A two-legged toy robot has no way to shift its weight sideways, so each foot must hold it up alone.
- The robot weighs up to 40 g, with its centre of mass in the middle plane. The leg comes down 18.6 mm from that plane.
- The centre of mass must stay at least 5 mm inside the edge of the standing foot.
- The other foot is the same piece turned round. When the weight changes over, both are on the table, with one leg 10 mm ahead of the other.
- The leg has two round studs, 2.7 mm across and 2.8 long, 5.7 mm apart fore and aft. They stand under the middle of its ankle, a block 8.4 mm long fore and aft and 3.4 across, which rests on the foot's top and needs a flat seat there. The foot is pushed on and pulled off by hand.
- The whole robot must stay within 110 mm in length, with the legs swinging.
- 200,000 a year, left and right alike.

To hold the robot alone, the foot has to reach past the middle plane, and so does its twin. Two solid plates would collide. I make it a U that opens inward, with a toe at the front and one at the rear, reaching 27.8 mm in from the leg. They cross the middle by 9.2 mm, or 8.7 at the sole's bevel. The toes taper from 6.0 to 3.7 mm, so with the legs 10 mm apart they pass beside each other.

The foot is 58 mm long, which steadies it fore and aft and leaves room for the swing. It is symmetrical front to rear, so one ABS moulding fits both legs.

The plate is 3 mm thick, enough for the studs, and cored from the sole to a 1.5 mm skin. A low rib on top runs out toward the toes. Two hexagonal holes, 2.65 mm between flats, grip the round studs by 0.05. A tab on the outer side carries the mould's gate.

The part in FreeCAD (millimetres):

```python
"""Foot."""

import FreeCAD as App
import Part
from FreeCAD import Vector
from math import copysign, cos, pi, sin, tan

WALL, RIB, LEAD = 1.5, 1.0, 0.3
PUSH = 0.05
STUD_D = 2.7
RIM_WALL = 1.2
STUD_PITCH, ANKLE = 5.7, (8.4, 2.0, 3.4)
FOOT_L, FOOT_T, FOOT_IN, FOOT_OUT, FOOT_R, SOLE_BEVEL = 58.0, 3.0, 2.9, 3.8, 2.7, 0.5
TOE_L, TOE_ROOT, TOE_TIP, HEEL_L, HEEL_W = 27.8, 6.0, 3.7, 11.7, 7.7
SPINE_W, FOOT_RIB, FOOT_RIB_BEND, FOOT_RIB_END, FOOT_RIB_FALL = 1.2, 1.0, 25.6, 24.8, 0.04


def arc(a, b, c):
    """The edge of an arc through three points."""
    return Part.Arc(a, b, c).toShape()


def rounded(points, radii):
    """The edges of an open polyline, with a radius for each corner between its ends."""
    edges, start = [], points[0]
    for before, corner, after, r in zip(points, points[1:], points[2:], radii):
        a, b = (before - corner).normalize(), (after - corner).normalize()
        half = a.getAngle(b) / 2
        reach, middle = r / tan(half), (a + b).normalize() * (r / sin(half) - r)
        edges.append(Part.LineSegment(start, corner + a * reach).toShape())
        edges.append(arc(corner + a * reach, corner + middle, corner + b * reach))
        start = corner + b * reach
    edges.append(Part.LineSegment(start, points[-1]).toShape())
    return edges


def face_of(edges):
    """The face inside a closed loop of edges."""
    return Part.Face(Part.Wire(Part.sortEdges(edges)[0]))


def push_bore(d, mouth, floor):
    """A hexagonal hole along Z whose flats grip a round peg d across, with a lead-in."""
    way, r = copysign(1, floor - mouth), (d - PUSH) / 2
    corner = r / cos(pi / 6)
    angles = [pi / 6 + i * pi / 3 for i in range(6)]
    points = [Vector(corner * cos(a), corner * sin(a), mouth) for a in angles]
    hole = Part.Face(Part.makePolygon(points + points[:1])).extrude(Vector(0, 0, floor - mouth))
    lead = Part.makeCone(r + LEAD, r - LEAD, 2 * LEAD, Vector(0, 0, mouth), Vector(0, 0, way))
    return hole.fuse(lead)


def foot_outline(less=0.0):
    """The U that opens toward -X, under the body, and the tab on its outside."""
    end, tip = FOOT_L / 2 - less, TOE_TIP / 2 - TOE_L
    root, inner = end - TOE_ROOT + 2 * less, end - TOE_TIP + 2 * less
    heel, side = HEEL_L - HEEL_W / 2, HEEL_W / 2 - less
    edges = rounded(
        [Vector(tip, -inner), Vector(-FOOT_IN + less, -root), Vector(-FOOT_IN + less, root), Vector(tip, inner)],
        [FOOT_R + less, FOOT_R + less],
    )
    for s in (1, -1):
        edges.append(arc(Vector(tip, s * inner), Vector(less - TOE_L, s * (FOOT_L / 2 - TOE_TIP / 2)), Vector(tip, s * end)))
        edges += rounded(
            [Vector(tip, s * end), Vector(FOOT_OUT - less, s * end), Vector(FOOT_OUT - less, s * side), Vector(heel, s * side)],
            [FOOT_R - less, 1.0 + less],
        )
    edges.append(arc(Vector(heel, side), Vector(HEEL_L - less, 0), Vector(heel, -side)))
    return face_of(edges)


def make_rib():
    """A rib along the top, which runs out toward the tips."""
    start = Vector(0, ANKLE[0] / 2 + SPINE_W, FOOT_T)
    bend = Vector(0, FOOT_RIB_BEND, FOOT_T)
    tip = Vector(-FOOT_RIB_END, FOOT_L / 2 - TOE_TIP / 2, FOOT_T)
    w = SPINE_W / 2
    along = (tip - bend).normalize()
    n1, n2 = Vector(1, 0, 0), Vector(along.y, -along.x, 0)
    miter = (n1 + n2) * (1 / (1 + n1.dot(n2)))
    edges = rounded([start + n1 * w, bend + miter * w, tip + n2 * w], [FOOT_R + w])
    edges += rounded([start - n1 * w, bend - miter * w, tip - n2 * w], [FOOT_R - w])
    edges.append(arc(start + n1 * w, start - Vector(0, w, 0), start - n1 * w))
    edges.append(arc(tip + n2 * w, tip + along * w, tip - n2 * w))
    rib = face_of(edges).extrude(Vector(0, 0, FOOT_RIB))

    x, y, z = tip.x - 1, -FOOT_L / 2, FOOT_T + 0.1
    run = FOOT_L / 2
    rise = run * FOOT_RIB_FALL
    above = Part.makePolygon([Vector(x, y, z), Vector(x + run, y, z + rise), Vector(x, y, z + rise), Vector(x, y, z)])
    return rib.cut(Part.Face(above).extrude(Vector(0, FOOT_L, 0)))


def make_foot():
    """Stands on z = 0, with the leg's studs on the Y axis."""
    foot = foot_outline().extrude(Vector(0, 0, FOOT_T))
    foot = foot.makeFillet(0.6, [e for e in foot.Edges if e.CenterOfMass.z > FOOT_T - 0.01])
    foot = foot.makeChamfer(SOLE_BEVEL, [e for e in foot.Edges if e.CenterOfMass.z < 0.01])
    # Cored from the sole
    foot = foot.cut(foot_outline(RIM_WALL).extrude(Vector(0, 0, FOOT_T - WALL)))
    width = ANKLE[0] + 2 * RIM_WALL
    block = Part.makeBox(FOOT_IN + FOOT_OUT - 2 * RIB, width, FOOT_T - WALL, Vector(RIB - FOOT_IN, -width / 2, 0))
    foot = foot.fuse(block).removeSplitter()

    rib = make_rib()
    foot = foot.multiFuse([rib, rib.mirror(Vector(0, 0, 0), Vector(0, 1, 0))]).removeSplitter()
    bore = push_bore(STUD_D, FOOT_T, 0)
    for y in (STUD_PITCH / 2, -STUD_PITCH / 2):
        foot = foot.cut(bore.translated(Vector(0, y, 0)))
    return foot.removeSplitter()


result = make_foot()
Part.show(result)
```
